An oil cylinder pushes this part with up to 6.9 kN, and it turns a pinion of 36 teeth, module 2, 20°, whose axis crosses 52 mm from its own. It slides in a 45 mm round bore in an iron housing, 113.1 mm in one position and 37.7 in the other; at the end of the longer stroke its leading end meets a stop 135.1 mm past the pinion's axis. The cylinder's rod screws into the trailing end with 20 mm of M16 x 1.5. Grease comes through a hole at its back, in line with the pinion's axis. The product uses two, so the shop makes 400 a year.

A round rack guides itself in a plain bore. I turn it to 45.3 mm from 42CrMo4, cut the teeth, harden it and grind it to 44.94 mm.

The pitch line lies 52 - 36 = 16 mm from the rack's axis. There the round section is 31.6 mm wide, which bears the load at about 290 MPa in the pinion's roots. A flat at 18 mm forms the tooth tips.

The stop puts the leading end 22 mm past the pinion at the start and 135.1 mm at the end. A length of 145 mm leaves 9.9 mm behind the axis, enough to keep full tooth contact. There are 23 gaps, each widened by 0.04 mm for backlash.

A groove 3 mm wide and about 1.5 deep runs round the rack 22 mm from its leading end. It meets the grease hole at the start of the stroke and leads the grease to the mesh. The threaded hole leaves 5.5 mm of metal below the tooth roots.

The model, in CadQuery:

```python
"""Rack."""

from math import pi, radians, tan
import cadquery as cq

MODULE, TEETH, PRESSURE_ANGLE, BACKLASH = 2, 36, 20, 0.04  # the backlash is cut into rack and pinion alike
PITCH_R, PITCH = MODULE * TEETH / 2, pi * MODULE
RACK_D, RACK_L, RACK_GAPS, RACK_LEAD = 45, 145, 23, 3.5 * PITCH
RUN = 0.06
RACK_DROP = 52
RACK_PITCH_LINE = RACK_DROP - PITCH_R
GREASE_W = 3
RACK_GROOVE = (RACK_D - 3, RACK_LEAD - GREASE_W / 2, GREASE_W)
ROD_THREAD = 16
ROD_ENGAGED = 20

tip, root = RACK_PITCH_LINE + MODULE, RACK_PITCH_LINE - 1.25 * MODULE
wide, narrow = (PITCH / 4 + BACKLASH / 2 + (y - RACK_PITCH_LINE) * tan(radians(PRESSURE_ANGLE)) for y in (tip, root))

rack = cq.Workplane("XY").circle((RACK_D - RUN) / 2).extrude(RACK_L).edges("%CIRCLE").chamfer(1)

groove_d, groove_start, groove_w = RACK_GROOVE
groove = (
    cq.Workplane("XY", origin=(0, 0, groove_start))
    .circle(RACK_D / 2)
    .circle(groove_d / 2)
    .extrude(groove_w)
)
rack = rack.cut(groove)

flat = cq.Workplane("XY", origin=(0, tip + RACK_D / 2, -1)).rect(2 * RACK_D, RACK_D).extrude(RACK_L + 2)
rack = rack.cut(flat)

gap = (
    cq.Workplane("YZ")
    .polyline([(root, -narrow), (tip, -wide), (tip, wide), (root, narrow)])
    .close()
    .extrude(RACK_D / 2, both=True)
)
for k in range(RACK_GAPS):
    rack = rack.cut(gap.translate((0, 0, (k + 0.5) * PITCH)))

result = rack.faces(">Z").workplane(origin=(0, 0, RACK_L)).hole(ROD_THREAD, ROD_ENGAGED + 8)
```
